After calibration, each meter gets an inspection mark that shows whether the case has been opened since. It goes on the side of the case, across the joint between the two halves.

The joint lies 40 mm from the meter's back. For 35 mm behind it the side is plain over its 88 mm height. More than 4 mm in front of it, the side is plain only within 22 mm above and below the centre line. Both halves lean inwards from the joint by half a degree.

The next device on the rail may stand 0.5 mm away. The mark has to carry a printed date and number, and stay on at 55 °C indoors for the meter's life. 50,000 a year.

With half a millimetre to the next device, only a film will do. PET 0.1 mm thick takes print and is bought self-adhesive, so it needs no feature in the case. It also follows the one degree bend at the joint.

The label is 24 x 40 mm, with the long side along the joint. It sits 20.5 to 44.5 mm from the back, so 4.5 mm of its width holds the front half and 19.5 mm the rear half. The 40 mm length stays inside the 44 mm of plain side in front of the joint. On this side the halves cannot part until someone cuts or peels it.

One label alone does not show every opening. With the case screws out, the film bends like a hinge: one degree of swing lifts the far side of the 125 mm wide case by 2.2 mm, clear of the 1.5 mm lip between the halves, and the label stays whole. Each meter therefore gets a second label, of the same size and print and at the same place on the other side, which is just as plain. Neither side can then lift until its label is cut or peeled. That takes 100,000 labels a year. Where two meters stand side by side, their labels leave 0.3 mm of the 0.5 mm between them.

It is die cut, with 2 mm corner radii, as sharp corners lift first. Whether peeling leaves a clear trace depends on the adhesive and is to be tested.

CAD program (FreeCAD, mm):

```python
"""Label, two per meter (one on each side), drawn flat: x across the case joint, y along it, origin at the centre of the adhesive face."""

import FreeCAD as App
import Part
from FreeCAD import Vector

LABEL_W = 24
LABEL_H = 40
LABEL_R = 2
LABEL_T = 0.1

label = Part.makeBox(LABEL_W, LABEL_H, LABEL_T, Vector(-LABEL_W / 2, -LABEL_H / 2, 0))
corners = [
    e
    for e in label.Edges
    if abs(abs(e.CenterOfMass.x) - LABEL_W / 2) < 1e-6
    and abs(abs(e.CenterOfMass.y) - LABEL_H / 2) < 1e-6
]
label = label.makeFillet(LABEL_R, corners)

result = label
Part.show(result)
```
